Please design the ledge that closes the gap between a vent screen's right end and the case wall. No 12 mm finger may get down there from the front or rear air outlet. It carries no load but a push by hand.

Datum: the wall's inner face at mid-depth and floor level, x into the case, y rearward, z up.

- **Wall:** flat between y ±222.5; its front and rear flanges have inner faces at y ±226. A hole starts at z 743 in the middle.
- **Screen:** underside z 721, end x 21, edges y ±174. It lifts off upward.
- **Outlet lips:** the front one ends at x 27, the rear one at x 76.5. Both rise from z 690 at y ±227.5 to z 725 at y ±177.5, and pull straight out with their panels.
- **Core clamps below:** from x 9, up to z 694, within y ±102.

Warm air, occasional drips. 3,000 a year.

Three gaps need closing: along the screen's end, behind the wall's flanges, and beside the ends of the sloping lips. One piece of 1.5 mm DC01 does all three. It is notched on the turret, bent, spot welded to the wall and powder coated with it.

- **Shelf:** 21 wide, so its edge meets the line of the screen's end. Its top lies at z 719.5, 1.5 under the screen, which can lift without rubbing.
- **Wings:** at its ends the shelf widens to 25 at the front and 74.5 at the rear, because the rear lip ends further in.
- **Cheeks:** each wing turns down to z 685.5, below the start of the lip. The cheek stands 2 from the lip's end, so the panel still pulls straight off.
- **Weld flange:** 20 high, so it stays under the hole at z 743, and 440 long, so it lies on the flat between the wall's bends.
- **Corners:** the wings start 5 from the wall, clear of those bends.

The part in build123d (millimetres):

```python
"""Right vent ledge. Closes the way down past the screen's end: a shelf with a wing behind each flange of the side, and a cheek beside each lip.
The side's inner face on x = 0, the shelf's top on z = 0. Here x points out of the case, against the brief's x, so the shelf lies toward -x; y runs rearward as in the brief"""

import math
from collections import namedtuple
from build123d import *

both = (-1, 1)
case_w = 597
sheet, sheet_r = 1.5, 1.5
sheet_bend = sheet + sheet_r
relief = 2
base_screw_z = 84
base_screw_step = 242
Cover = namedtuple("Cover", "width opening screw_x screw_z screw_step screw_rows base_screws")
front_cover = Cover(width=590, opening=543, screw_x=282, screw_z=165, screw_step=168, screw_rows=4, base_screws=(-base_screw_step, 0, base_screw_step))
rear_cover = Cover(width=540, opening=444, screw_x=250, screw_z=base_screw_z, screw_step=284, screw_rows=3, base_screws=())
covers = (front_cover, rear_cover)
lip_play = 1.5  # the lips end between the side flanges, so that the panels pull straight off
ledge_l = 451
ledge_w = 21
ledge_flange_l = 440
ledge_flange_h = 20
cheek_l, cheek_h, cheek_play = 56, 34, 2
cheek_reach = [(case_w - cover.opening) / 2 - sheet + lip_play - cheek_play for cover in covers]


def bent(plane, points, t, r):
    """The section of a strip of thickness t whose middle line runs through the points, bent to the inside radius r (one for all bends, or a list)."""
    radii = r if isinstance(r, list) else [r] * (len(points) - 2)
    spots = [Vector(*p) for p in points]
    ways = [(b - a).normalized() for a, b in zip(spots, spots[1:])]
    normals = [Vector(-w.Y, w.X) for w in (ways[0], *ways, ways[-1])]
    mitres = [(a + b) * (t / 2 / (1 + a.dot(b))) for a, b in zip(normals, normals[1:])]
    with BuildSketch(plane) as section:
        with BuildLine():
            Polyline(*[p - m for p, m in zip(spots, mitres)], *[p + m for p, m in zip(spots, mitres)][::-1], close=True)
        make_face()
        for spot, mitre, before, after, inside in zip(spots[1:], mitres[1:], ways, ways[1:], radii):
            inward = mitre * math.copysign(1, before.cross(after).Z)
            for corner, radius in ((spot + inward, inside), (spot - inward, inside + t)):
                fillet(section.vertices().sort_by_distance(corner)[0], radius)
    return section.sketch


m, root = sheet / 2, sheet_bend + relief
with BuildPart() as ledge:
    extrude(bent(Plane.XZ, [(-ledge_w, -m), (-m, -m), (-m, ledge_flange_h)], sheet, sheet_r), ledge_flange_l / 2, both=True)
    for s, reach in zip(both, cheek_reach):
        extrude(bent(Plane.XZ.offset(-s * (ledge_l - cheek_l) / 2), [(-root, -m), (m - reach, -m), (m - reach, -cheek_h)], sheet, sheet_r), cheek_l / 2, both=True)

result = ledge.part
```
